Design the case, base and attached lid in one part, that ships one taped 300 mm wafer on a steel film frame. 20,000 a year.

Datum: wafer centre, at the frame's underside. The frame is 400 mm outside, 380 over four flats, 350 bore and 1.5 thick. A notch in its left side has its apex 173 mm left and 86 mm forward, with flanks running straight forward and 45° back to the left. It must go in one way only, lift out by gloved fingertips and not rattle.

The wafer, 0.775 mm thick, sits on 0.1 mm tape stuck under the frame. Support the tape; keep 3 mm clear above the wafer.

Ten full cases stack flat within 480 × 500 × 320 mm; the bottom one carries 98 N. The case may weigh 0.8 kg. A corner opens by hand at 10 to 30 N. It sees -20 to 55 °C and ten trips, needs 10^4 to 10^9 ohms per square, and must not shed.

Base, hinge and lid are vacuum-formed lying open from one 1.3 mm sheet of conductive PET, about 0.66 kg, so there is no pin or pad to shed or lose.

The pocket leaves 1.0 mm a side round the frame, and a key enters the notch. The frame rests on a seat about 365 mm across; beyond it the floor drops 3.5 mm, and two wells let fingertips under the rim. A disc raised 0.5 mm carries the tape.

The lid's bead lands on steel at 178 to 181 mm radius, over the seat, with 0.6 mm of squeeze. The wafer keeps 8.1 mm of air.

Each upper case's ring floor stands on the panel below, outside the bead: 27 mm pitch, 280 mm for ten.

The hinge is two 16 mm straps of four formed arcs, coined to 0.65 mm, which strain 3.6% when shut. Eight snaps overlap by about 1.05 mm and peel from a cut-back corner at an estimated 10 N, the lower limit, so they need testing.

The part in build123d (millimetres):

```python
"""Shell. Lid, hinge and base in one sheet.

Drawn open at 99 degrees: the lid lies flat as formed, inner face up, and the base is swung up 81 degrees at the hinge.
The base's sizes are taken before that swing, from a point 14.5 below the wafer's centre at the frame's underside.
"""

from functools import cache
from math import radians, tan
from build123d import *

FRAME_D = 400
FRAME_FLATS = 380
FRAME_T = 1.5
NOTCH_X = -173
KEY_NOTCH_Y, KEY_FLANKS = -86, (135, 270)
WALL = 1  # mean wall after forming
DRAFT, SKIRT_DRAFT = 3, 5
BEND_R = 2
FLANGE, FRONT_R, REAR_R, PEEL_CUT = 428, 12, 48, 25
HINGE_L, NECK_R, OPENING, FLAT = 388, 6, 99, 180
HINGE_Y, HINGE_R, HINGE_TURNS = 209, 4, (40, -120, 165, -85)  # four arcs, 28.6 long in all
HINGE_T, LAND = 0.65, 1  # coined hot between tapered lands; strained 3.6% from flat to shut
STRAP_W, WINDOW_R = 16, 4  # a window leaves two straps; uncut, this sheet would spring the snaps
DECK, DECK_R, DECK_Z, SEAT_Z = 414, 50, 25, 14.5
FRAME_PLAY, KEY_PLAY, POCKET_R = 0.8, 1.5, 3  # at the floor; the draft makes the play 1 at the frame
FLOOR_Z, SEAT_D, SEAT_SLOPE = 11, 368, 45  # the wells' floor runs round the seat, under the frame's rim
WELL_W, WELL_END, WELL_ANGLE = 32, 227, 135
DISC_D, DISC_RISE, DISC_SLOPE = 307, 0.5, 20
GROOVE_ROWS, GROOVE_W, GROOVE_GAP = (126, 96, 66, 36), 11, 10
GROOVE_R, GROOVE_DRAFT = 3.5, 12  # steeper grooves thin the sheet at their ends
GROOVE_DEPTH = 6  # in a stack they clear the ribs of the lid below by 5.5
ARCS, ARC_R = 8, 4.5
LID_PLAY, LUG_PLAY = 0.4, 0.2
LEDGE_Z, LEDGE_W, PANEL_Z = DECK_Z + LID_PLAY, 6, 36  # the next case's pocket floor stands on the panel
BEAD_R, CREST_R, CREST_W = 187, 184, 7
PRELOAD = 0.6  # bead, seat and snaps together give this much when shut on the frame
CREST_Z = SEAT_Z + FRAME_T - PRELOAD
DISH_R, DISH_Z = 165, 24
CROWN_R, CROWN_RAMP, CROWN_RISE = 86, 4, 0.5
RIB_ROWS, RIB_W, RIB_GAP, RIB_DEPTH = (131, 95, 59), 19.5, 7.5, 4.5
RIB_R, RIB_DRAFT = 3, 25  # steeper ribs thin the sheet at their corners
SNAP_PITCH, SNAP_Z, LUG_L, LUG_RAMP, RAMP_L, END_PLAY = 224, 17, 58, 30, 5, 1
LUG_DRAFT = 1  # only the catches are undercut
CATCH, CATCH_Z, CATCH_L, CATCH_FADE = 1.3, 14, 6, 18
CATCH_FLANK = 45  # a smooth S, this far from the pull at its steepest: it cams off the tool


def lean(height, angle):
    return height * tan(radians(angle))


def edges_at(part, z):
    return part.edges().filter_by(Plane.XY).filter_by_position(Axis.Z, z - 0.01, z + 0.01)


def notch(y, flanks, play=0):
    """Corners of a V in the frame's left edge, whose flanks leave the apex at these angles."""
    apex = Vector(NOTCH_X, y) + Vector(play, 0).rotate(Axis.Z, sum(flanks) / 2)
    return [apex, *(apex + Vector(FRAME_D / 4, 0).rotate(Axis.Z, a) for a in flanks)]


def drafted(outline, height, angle):
    """A block on the outline that narrows upward."""
    with BuildPart() as block:
        extrude(outline, height)
        draft(block.faces() - block.faces().filter_by(Plane.XY), Plane.XY, angle)
    return block.part


def arc_rows(rows, width, gap, height, radius, angle, grow):
    """Rings of arc-shaped ridges, each ring turned half a pitch from the last."""
    out = lean(grow, 45 - angle / 2)
    with BuildPart() as ridges:
        for k, r in enumerate(rows):
            with BuildSketch(mode=Mode.PRIVATE) as ring:
                Circle(r + width / 2 + out)
                Circle(r - width / 2 - out, mode=Mode.SUBTRACT)
                with PolarLocations(r, ARCS):
                    Rectangle(2 * width, gap - 2 * out, mode=Mode.SUBTRACT)
                fillet(ring.vertices(), ARC_R + out)
            ridge = drafted(ring.faces()[0], height, angle)
            with PolarLocations(0, ARCS, k * 180 / ARCS):
                add(ridge)
        fillet(edges_at(ridges, height), radius + grow)
    return ridges.part


def snaps(out, catch_z, length):
    """Two dents for each side of a skirt; out is how far they stand outside the base's recesses."""
    def face(z, depth=0):
        return DECK / 2 + out - lean(SNAP_Z + WALL, SKIRT_DRAFT) + lean(SNAP_Z - z, LUG_DRAFT) - depth, z

    half, ramp = length / 2 - lean(out, LUG_RAMP / 2), lean(RAMP_L, LUG_RAMP)
    start, end = SNAP_PITCH / 2 - half, SNAP_PITCH / 2 + half
    rise = lean(CATCH, 90 - CATCH_FLANK)
    with BuildPart() as pair:
        for y, run_out, depth in ((start - RAMP_L, ramp, 0), (start, 0, 0), (end - CATCH_L - CATCH_FADE, 0, 0),
                                  (end - CATCH_L, 0, CATCH), (end, 0, CATCH), (end + RAMP_L, ramp, CATCH)):
            with BuildSketch(Pos(run_out, y) * Plane.XZ.location):
                with BuildLine():
                    flank = Bezier(face(catch_z - rise, depth), face(catch_z, depth),
                                   face(catch_z), face(catch_z + rise))
                    Polyline(flank @ 1, face(DECK_Z), (FLANGE / 2, -2 * WALL), face(-2 * WALL, depth), flank @ 0)
                make_face()
        loft(ruled=True)
        mirror(about=Plane.XZ)
    with BuildPart() as dents:
        with PolarLocations(0, 4):
            add(pair.part)
    return dents.part


def skirt(flange_z, top_z, out, skin, dents):
    """A drafted square block on a flange; out is how far it stands outside the deck."""
    with BuildPart() as block:
        with BuildSketch(Plane.XY.offset(-WALL)):
            RectangleRounded(DECK + 2 * out, DECK + 2 * out, DECK_R + out)
        extrude(amount=top_z + WALL, taper=SKIRT_DRAFT)
        add(dents, mode=Mode.SUBTRACT)
        with BuildSketch(Plane.XY.offset(-WALL)):
            Rectangle(FLANGE, FLANGE)
        extrude(amount=flange_z + WALL)
        fillet([e for e in edges_at(block, flange_z) if e.length < DECK], BEND_R + WALL - skin)
        fillet(edges_at(block, top_z), BEND_R + skin)
    return block.part


@cache
def base_form(skin):
    """All that lies below the base's underside (skin 0) or its upper face (skin WALL)."""
    under = WALL - skin
    floor_z, seat_z = FLOOR_Z - under, SEAT_Z - under
    disc_z = seat_z + DISC_RISE
    with BuildPart() as base:
        add(skirt(skin, DECK_Z - under, -under, skin, snaps(-under, CATCH_Z, LUG_L + 2 * END_PLAY)))
        # pocket for the SEMI G74 frame, with a key for its notch and two finger wells
        with BuildSketch(mode=Mode.PRIVATE) as pocket:
            Circle(FRAME_D / 2 + FRAME_PLAY)
            Rectangle(FRAME_FLATS + 2 * FRAME_PLAY, FRAME_FLATS + 2 * FRAME_PLAY, mode=Mode.INTERSECT)
            Polygon(*notch(KEY_NOTCH_Y, KEY_FLANKS, KEY_PLAY), align=None, mode=Mode.SUBTRACT)
            SlotOverall(2 * WELL_END, WELL_W, rotation=WELL_ANGLE)
            fillet([v for v in pocket.vertices() if Vector(v).length < WELL_END - WELL_W / 2], POCKET_R)
            if under:
                offset(amount=under)
        add(Pos(Z=floor_z) * drafted(pocket.sketch, DECK_Z, -DRAFT), mode=Mode.SUBTRACT)
        fillet(base.faces().sort_by(Axis.Z)[-1].inner_wires()[0].edges(), BEND_R + skin)
        fillet(edges_at(base, floor_z), BEND_R + under)
        # seat that carries the frame under the lid's bead
        with BuildSketch(Plane.XY.offset(floor_z)):
            Circle(SEAT_D / 2 + lean(SEAT_Z - FLOOR_Z, 90 - SEAT_SLOPE) - lean(under, SEAT_SLOPE / 2))
        extrude(amount=SEAT_Z - FLOOR_Z, taper=90 - SEAT_SLOPE)
        fillet([e for e in edges_at(base, floor_z) if e.is_closed], BEND_R + under)
        fillet(edges_at(base, seat_z), BEND_R + skin)
        # grooved disc that carries the tape under the wafer
        with BuildSketch(Plane.XY.offset(seat_z)):
            Circle(DISC_D / 2 - lean(under, DISC_SLOPE / 2))
        extrude(amount=DISC_RISE, taper=90 - DISC_SLOPE)
        grooves = arc_rows(GROOVE_ROWS, GROOVE_W, GROOVE_GAP, GROOVE_DEPTH, GROOVE_R, GROOVE_DRAFT, under)
        add(Pos(Z=disc_z) * Rot(X=180) * grooves, mode=Mode.SUBTRACT)
        fillet([e for e in edges_at(base, disc_z) if not e.is_closed], BEND_R + skin)
    return base.part


def hinge_line(opening):
    """The middle of the sheet across the hinge, as (y, z): its arcs share the fold by their lengths."""
    share = (FLAT - opening) / sum(abs(turn) for turn in HINGE_TURNS)
    with BuildLine() as line:
        last = PolarLine((HINGE_Y, WALL / 2), LAND, 0)
        for turn in HINGE_TURNS:
            folded = turn + share * abs(turn)
            last = JernArc(last @ 1, last % 1, HINGE_R * turn / folded, folded)
        PolarLine(last @ 1, LAND, FLAT - opening)
    return line.wire()


def hinge_section(opening):
    line = hinge_line(opening)
    with BuildSketch() as section:
        trace(line.edges().filter_by(GeomType.CIRCLE), HINGE_T)
        with Locations(Location(line @ 0), Location(line @ 1, -opening)):
            Polygon((0, WALL / 2), (0, -WALL / 2), (LAND, -HINGE_T / 2), (LAND, HINGE_T / 2), align=None)
    return section.sketch


def lid_root(opening):
    return Plane.YZ.from_local_coords(hinge_line(opening) @ 1)


def lid_place(opening):
    """Takes the lid from shut to open."""
    return Pos(lid_root(opening)) * Rot(X=-opening) * Pos(-lid_root(0))


@cache
def lid_form(skin):
    """All that lies below the shut lid's inner face (skin 0) or its outer face (skin WALL)."""
    flange_z = lid_root(0).Z - WALL / 2 + skin
    ledge_z, panel_z, crest_z, dish_z = (z + skin for z in (LEDGE_Z, PANEL_Z, CREST_Z, DISH_Z))
    crown_z = dish_z + CROWN_RISE
    convex, concave = BEND_R + skin, BEND_R + WALL - skin
    with BuildPart() as lid:
        # the lugs have play all round, and sit higher by so much that only the catches' flanks touch
        lugs = snaps(LUG_PLAY + skin, CATCH_Z + lean(LUG_PLAY, 90 - CATCH_FLANK), LUG_L)
        add(skirt(flange_z, ledge_z, LID_PLAY + skin, skin, lugs))
        # step from the ledge up to the panel
        with BuildSketch(Plane.XY.offset(ledge_z)):
            out = LID_PLAY + skin - lean(LEDGE_Z, SKIRT_DRAFT) - LEDGE_W
            RectangleRounded(DECK + 2 * out, DECK + 2 * out, DECK_R + out)
        extrude(amount=PANEL_Z - LEDGE_Z, taper=DRAFT)
        fillet(lid.edges(Select.LAST).group_by(Axis.Z)[0], concave)
        fillet(edges_at(lid, panel_z), convex)
        # bead that clamps the frame, round a dish that clears the wafer
        gentle, steep = lean(skin, 18), lean(skin, 40)  # half the flanks' slopes, for an even wall
        with BuildSketch(Plane.XZ):
            with BuildLine():
                bead = FilletPolyline((0, crown_z), (CROWN_R, crown_z), (CROWN_R + CROWN_RAMP, dish_z),
                                      (DISH_R + gentle, dish_z), (CREST_R - CREST_W + gentle, crest_z),
                                      (CREST_R - steep, crest_z), (BEAD_R - steep, panel_z),
                                      radius=[CROWN_RAMP, CROWN_RAMP, convex, concave, concave])
                Polyline(bead @ 1, (0, panel_z), bead @ 0)
            make_face()
        revolve(axis=Axis.Z, mode=Mode.SUBTRACT)
        fillet([e for e in edges_at(lid, panel_z) if e.is_closed], convex)
        # stiffening ribs
        add(Pos(Z=dish_z) * arc_rows(RIB_ROWS, RIB_W, RIB_GAP, RIB_DEPTH, RIB_R, RIB_DRAFT, skin))
        fillet((edges_at(lid, dish_z) + edges_at(lid, crown_z)).filter_by(GeomType.LINE), concave)
    return lid.part


def flange_outline(root_y, peel_cut=0):
    """Trim line of one half, and of the hinge's straps that run on from its root."""
    with BuildSketch() as outline:
        Rectangle(FLANGE, FLANGE)
        fillet(outline.vertices().group_by(Axis.Y)[-1], REAR_R)
        fillet(outline.vertices().group_by(Axis.Y)[0].sort_by(Axis.X)[0], FRONT_R)
        corner = outline.vertices().group_by(Axis.Y)[0].sort_by(Axis.X)[-1]
        if peel_cut:
            chamfer(corner, peel_cut)
        else:
            fillet(corner, FRONT_R)
        Rectangle(HINGE_L, root_y + REAR_R, align=(Align.CENTER, Align.MIN))
        fillet(outline.vertices().group_by(Axis.Y)[-2], NECK_R)
        with Locations((0, root_y + FLANGE / 2)):
            RectangleRounded(HINGE_L - 2 * STRAP_W, FLANGE, WINDOW_R, mode=Mode.SUBTRACT)
    return outline.sketch


def half_shell(form, root_y, peel_cut):
    with BuildPart() as sheet:
        with BuildSketch():
            add(flange_outline(root_y, peel_cut))
            split(bisect_by=Plane.XZ.offset(-root_y))
        extrude(amount=2 * PANEL_Z, both=True)
        add(form(WALL), mode=Mode.INTERSECT)
        add(form(0), mode=Mode.SUBTRACT)
    return sheet.part


def base_place(opening):
    """Where the base stands while the lid lies as it was formed."""
    return lid_place(FLAT) * lid_place(opening).inverse()


opening = OPENING

halves = (lid_place(FLAT), lid_form, lid_root(0).Y, PEEL_CUT), (base_place(opening), base_form, HINGE_Y, 0)
with BuildPart() as shell:
    for place, _, *trim in halves:
        extrude(place * flange_outline(*trim), PANEL_Z, both=True)
    with BuildSketch(base_place(opening) * Plane.YZ.location):
        add(hinge_section(opening))
    extrude(amount=FLANGE / 2, both=True, mode=Mode.INTERSECT)
    add([place * half_shell(*half) for place, *half in halves])

result = shell.part
```
